A robot joint's planet carrier runs at its rear in a thin ball bearing, and this part seats that bearing in the housing. All distances run rearward from the ring gear's rear end.

- Bearing: 30 x 37 x 4, from 0.8 to 4.8 mm; the rear land of its outer ring starts at 35 mm diameter.
- Housing: an aluminium tube of 45 mm bore that ends at 5.3 mm.
- A shim of 40 mm bore bears on the part at 3.3 mm, backed by a retaining ring open to 42.2 mm. The shim is chosen to push the bearing forward until the output has no end play, so nothing else may stop the part.
- The bearing carries up to 1,110 N across the axis.
- A rotor disc turns at 6.2 mm.
- The case warms to about 80 C.
- We need 5,000 a year.

The shim must set the end play, so the holder starts 0.3 mm behind the ring gear and never touches it. It is 6061, like the tube, so the two grow together when warm. Both seats are turned from tube stock in one chucking, which keeps them concentric.

The outside is 44.97 mm over a length of 3 mm, a slip fit with retaining compound, which cures once the shim is in. Behind that it steps down to a neck of 39.2 mm, which passes through the shim and the retaining ring. The step is the face that the shim pushes on.

The bearing slips into a bore of 37.02 mm and is bonded too. A lip 0.8 mm thick, open to 35.2 mm, sits behind its outer ring and passes the shim's push on. The neck's wall is 1.1 mm. The part ends 5.6 mm behind the gear, so 0.6 mm stays free to the rotor disc.

The part in CadQuery (millimetres):

```python
"""Bearing holder. Seats the carrier's rear bearing in the tube; z = 0 is its front face, 0.3 behind the ring gear's rear end, and rearward is -z."""

import math
import cadquery as cq

EDGE, LEAD_IN = 0.2, 0.3
FLANGE_D = 30
CARRIER_BEARING = (FLANGE_D, 37, 4, 32.3, 35)  # 6706-ZZ
BOND_PLAY = 0.02  # the outer rings slip in and are bonded with retaining compound for 180 C, which holds as the aluminium grows
CARRIER_SEAT = CARRIER_BEARING[1] + BOND_PLAY
RING_D = 45
TUBE_PLAY = 0.03
REAR_COLLAR_T = 0.8
CARRIER_T = REAR_COLLAR_T + CARRIER_BEARING[2]
HOLDER_SEAT, HOLDER_NECK, HOLDER_LIP_D, HOLDER_LIP_T = 3, 39.2, 35.2, 0.8
HOLDER_GAP = 0.3  # clear of the ring gear, so that the end shim pushes the rear bearing toward the output bearing
HOLDER_DEPTH = CARRIER_T - HOLDER_GAP
HOLDER_H = HOLDER_DEPTH + HOLDER_LIP_T


def chamfered(profile):
    """The corners (diameter, z) of a closed profile; a third number is that corner's chamfer."""
    corners = []
    for k, (d, z, *chamfer) in enumerate(profile):
        if not chamfer:
            corners.append((d, z))
            continue
        for other in (profile[k - 1], profile[(k + 1) % len(profile)]):
            share = chamfer[0] / math.hypot((other[0] - d) / 2, other[1] - z)
            corners.append((d + (other[0] - d) * share, z + (other[1] - z) * share))
    return corners


HOLDER = [
    (CARRIER_SEAT, 0, LEAD_IN), (RING_D - TUBE_PLAY, 0, LEAD_IN), (RING_D - TUBE_PLAY, -HOLDER_SEAT), (HOLDER_NECK, -HOLDER_SEAT),
    (HOLDER_NECK, -HOLDER_H, EDGE), (HOLDER_LIP_D, -HOLDER_H), (HOLDER_LIP_D, -HOLDER_DEPTH), (CARRIER_SEAT, -HOLDER_DEPTH)]

result = (
    cq.Workplane("XZ")
    .polyline([(d / 2, z) for d, z in chamfered(HOLDER)])
    .close()
    .revolve(360, (0, 0), (0, 1))
)
```
